At the foot of a camera lift, this part joins mast, screw bearings and motor. Positions are from the screw's axis and the mast's lower face, seen from the front. The mast has M4 threads 15 mm to each side and 33 mm behind, and 3 mm dowels 18.25 mm to each side and 14 mm behind. Two 608 bearings (22 x 7 mm) sit directly below that face, under a retainer with M4 screws 9 mm to each side and 16 mm in front. A lock nut on the screw, 15 mm across and 8 mm high, holds their inner rings from below. A 20 mm coupling turns from 40 to 65 mm down; its clamp screw, 6.5 mm to the left and 44 mm down, must be reachable from behind. The motor's plate lies 69 mm down, with M4 screws at 19 mm sideways and 14 mm fore and aft. The motor's cover, which carries on the block's outline below, is 54 mm wide and reaches from 54 mm in front to 38 mm behind. A support plate stands 38 mm behind, with M5 screws 22.5 mm to each side, 19 mm down. Thrust peaks at 225 N either way. Switch leads pass 9.5 mm right, 18 mm behind. Ten a year.

Screw, mast and motor must share one axis, so a single block of 6061 holds all three, milled in four set-ups. A casting would need a pattern for ten pieces and the same machining afterwards.

From the top, a 22 mm seat 14 mm deep takes both bearings. Below it a ledge 4 mm thick with an 18 mm hole carries the downward thrust: 225 N over π x 22 x 4 mm is under 1 MPa. From below, a 30 mm bore leaves 5 mm all round the coupling. A 6 mm hole in the back lets a key reach the clamp screw.

Reamed dowel holes set the block to the mast. The mast's screws sit in counterbores 47 mm deep, which leaves 22 mm under their heads and allows 30 mm screws. The thrust acts 38 mm in front of the support plate, a moment of 8.6 N m, so the back has two M5 threads 10 mm deep. The body is 54 mm wide, and its front slopes back toward the top.

CAD program (CadQuery, mm):

```python
"""Bearing block. z = 0 is its lower face, 69 mm below the mast's; x points right and y to the rear, from the screw's axis.

MAST_FOOT, HOUSING_SEAM, SHOULDER_Z and the second number of TAIL_SCREW are heights above the ground.
"""

from math import radians, tan
import cadquery as cq

SIDES = (-1, 1)
PITCH = {4: 0.7, 5: 0.8}
CLEARANCE = {4: 4.5}
BEARINGS = {"608": (8, 22, 7)}  # ISO 15: bore, outside, width
MAST_BACK = 38
MAST_FRONT = -25
MAST_FOOT = 645
MAST_PORTS = [(s * 15, 33) for s in SIDES]
DOWEL = (3, 10)
MAST_DOWELS = [(s * 18.25, 14) for s in SIDES]
TAIL_SCREW = (22.5, 626)
HOUSING_W = 54
HOUSING_FRONT = -54
HOUSING_SEAM = 576
SHOULDER_Z = 605
BLOCK_H = MAST_FOOT - HOUSING_SEAM
RETAINER_SCREWS = [(s * 9, -16) for s in SIDES]
LIFT_PLATE_SCREWS = [(sx * 19, sy * 14) for sx in SIDES for sy in SIDES]
COUPLING = (20, 4, 29)
COUPLING_SCREW = (-6.5, 4)  # from the axis, and from each end
SWITCH_HOLE = (9.5, 18)


def drilled(mouths, d, depth):
    """Blind holes with a drill's point, down from the workplane's points."""
    r = d / 2
    tool = (
        cq.Workplane("XZ")
        .polyline([(0, 0), (r, 0), (r, -depth), (0, -depth - r / tan(radians(59)))])
        .close()
        .revolve(360, (0, 0, 0), (0, 1, 0))
        .val()
    )
    return mouths.eachpoint(lambda loc: tool.moved(loc), True)


THRUST_SEAT = BLOCK_H - 2 * BEARINGS["608"][2]
BLOCK_SIDE = [(MAST_BACK, 0), (MAST_BACK, BLOCK_H), (MAST_FRONT, BLOCK_H), (HOUSING_FRONT, SHOULDER_Z - HOUSING_SEAM), (HOUSING_FRONT, 0)]

housing = (
    cq.Workplane("YZ")
    .polyline(BLOCK_SIDE)
    .close()
    .extrude(HOUSING_W / 2, both=True)
    .edges(cq.selectors.NearestToPointSelector((0, HOUSING_FRONT, SHOULDER_Z - HOUSING_SEAM)))
    .fillet(3)
)

bottom = cq.Workplane("XY")
top = cq.Workplane("XY", origin=(0, 0, BLOCK_H))
underside = cq.Workplane(cq.Plane((0, 0, 0), (1, 0, 0), (0, 0, -1)))
rear = cq.Workplane("ZX", origin=(0, MAST_BACK, 0))  # local x is up, local y is right

# Bearing seats and the screw's passage
housing = (
    housing
    .cut(top.circle(BEARINGS["608"][1] / 2).extrude(THRUST_SEAT - BLOCK_H))
    .cut(bottom.circle(18 / 2).extrude(BLOCK_H))
    .cut(bottom.circle(30 / 2).extrude(THRUST_SEAT - 4))
)

# Tapped holes, 10 mm of thread
for mouths, screw in (
    (top.pushPoints(RETAINER_SCREWS), 4),
    (underside.pushPoints(LIFT_PLATE_SCREWS), 4),
    (rear.pushPoints([(TAIL_SCREW[1] - HOUSING_SEAM, s * TAIL_SCREW[0]) for s in SIDES]), 5),
):
    housing = (
        housing
        .cut(drilled(mouths, screw - PITCH[screw], 10 + 3 * PITCH[screw]))
        .cut(mouths.circle(screw / 2).extrude(-10))
    )

# Mast screws, switch and dowels
housing = (
    housing
    .cut(bottom.pushPoints(MAST_PORTS).circle(CLEARANCE[4] / 2).extrude(BLOCK_H))
    .cut(bottom.pushPoints(MAST_PORTS).circle(7.5 / 2).extrude(BLOCK_H - 22))
    .cut(bottom.pushPoints([SWITCH_HOLE]).circle(7 / 2).extrude(BLOCK_H))
    .cut(drilled(top.pushPoints(MAST_DOWELS), DOWEL[0], DOWEL[1] / 2 + 2))
)

# a key reaches the coupling's upper screw here
housing = housing.cut(
    rear.center(COUPLING[2] - COUPLING_SCREW[1], COUPLING_SCREW[0])
    .circle(6 / 2)
    .extrude(10 - MAST_BACK)
)

result = housing
```
